- Lets a fitter set the direction of an actuator with a screwdriver from outside, and keeps drips out.
- Datum: its own axis; z from the actuator's back. Cover's outer face z 61.
- Below: a code switch whose rotor has a cross slot, 1 mm wide, 2.9 long and 1.5 deep, with its top at z 30.1.
- Cover: 10 mm hole from z 59 to 61; under it a sealing bore of 12 mm down to z 57.2, which widens to a 12.8 mm mouth at z 56.1 to 54.5. The mouth's wall has a gap that lets a 2 mm wide stop swing through 72 degrees. Two marks on the outer face, one for each setting, stand 54 and 126 degrees anticlockwise from the gap's middle, seen from outside.
- O-ring 9.5 x 1.5 at z 58, already on the dial when the cover is lowered over it.
- Flush with the cover; the setting must be readable.
- 5,000 a year; mains inside.

It has to bridge 31 mm between cover and switch, seal, and stop at two positions. One moulding in flame-retardant PC-ABS does all three.

The head is 9.64 mm across under the O-ring. In the 12 mm bore that leaves a gap of 1.18 mm, so the 1.5 mm cord is squeezed by 0.32 mm, or 21 percent. The ring has to slide on over the top, so the end tapers at 15 degrees to 8.8 mm, less than the ring's 9.5, and both edges are rounded. A 12 mm flange below keeps the ring on its sealing land.

A finger on the flange's edge reaches out to 7.4 mm and catches the sides of the mouth's gap by 1 mm. From inside the head a 3 mm stem runs down to a cross blade, 0.85 mm thick and 2.7 long, which has play in the rotor's slot. The head is cored out to a side wall of 1.5 mm. The screwdriver slot runs out at one side only, so it also points to the setting.

CAD program (CadQuery, mm):

```python
"""Dial. Its slot runs out at one side, toward the mark that is set."""

import math
import cadquery as cq

TOP = 61
WALL = 2
DRAFT = 1
DIAL_D = 9.6
BOARD_Z = 25.5
BOARD_T = 1.6
SWITCH_H = 3
DIAL_FLANGE = TOP - WALL - 2.4
FLANGE_T = 1.9
SLEEVE_BORE = 12
FINGER = (7.4, 2, 1.2)
LEAD_IN = 0.4
LEAD_R = 0.3
DIAL_LEAD = 15


def boss(d, root, tip):
    """Drafted bosses or cored holes, d across at the tip."""
    radii = d / 2 + abs(tip - root) * math.tan(math.radians(DRAFT * 0.6)), d / 2
    bottom, top = radii if tip > root else radii[::-1]
    return cq.Solid.makeCone(bottom, top, abs(tip - root), pnt=cq.Vector(0, 0, min(root, tip)))


low, under = BOARD_Z + BOARD_T + SWITCH_H, DIAL_FLANGE - FLANGE_T
r, land = DIAL_D / 2, TOP - LEAD_IN / math.tan(math.radians(DIAL_LEAD))

# its end is a lead-in for the O-ring
head = (
    cq.Workplane("XZ")
    .polyline([(0, DIAL_FLANGE), (r + 0.04, DIAL_FLANGE), (r, land), (r - LEAD_IN, TOP), (0, TOP)])
    .close()
    .revolve(360, (0, 0, 0), (0, 1, 0))
    .edges("%CIRCLE and (not <Z)")
    .fillet(LEAD_R)
)
# the flange keeps the O-ring on the sleeve's land
flange = cq.Workplane("XY", origin=(0, 0, under)).circle(SLEEVE_BORE / 2).extrude(FLANGE_T)
# stop finger
finger = cq.Workplane("XY", origin=(0, 0, under)).box(*FINGER, centered=(False, True, False))
# cross blade in the switch's rotor
blade = cq.Workplane("XY", origin=(0, 0, low)).rect(0.85, 2.7).extrude(-1.4)
blade = blade.union(blade.rotate((0, 0, 0), (0, 0, 1), 90))
slot = cq.Workplane("XY", origin=(0, 2, TOP)).rect(1.2, 8).extrude(-1.2)

result = (
    head.union(flange)
    .union(finger)
    .cut(boss(DIAL_D - 3, under, TOP - 2.4))
    .union(boss(3, TOP - 2.4, low))
    .union(blade)
    .cut(slot)
)
```
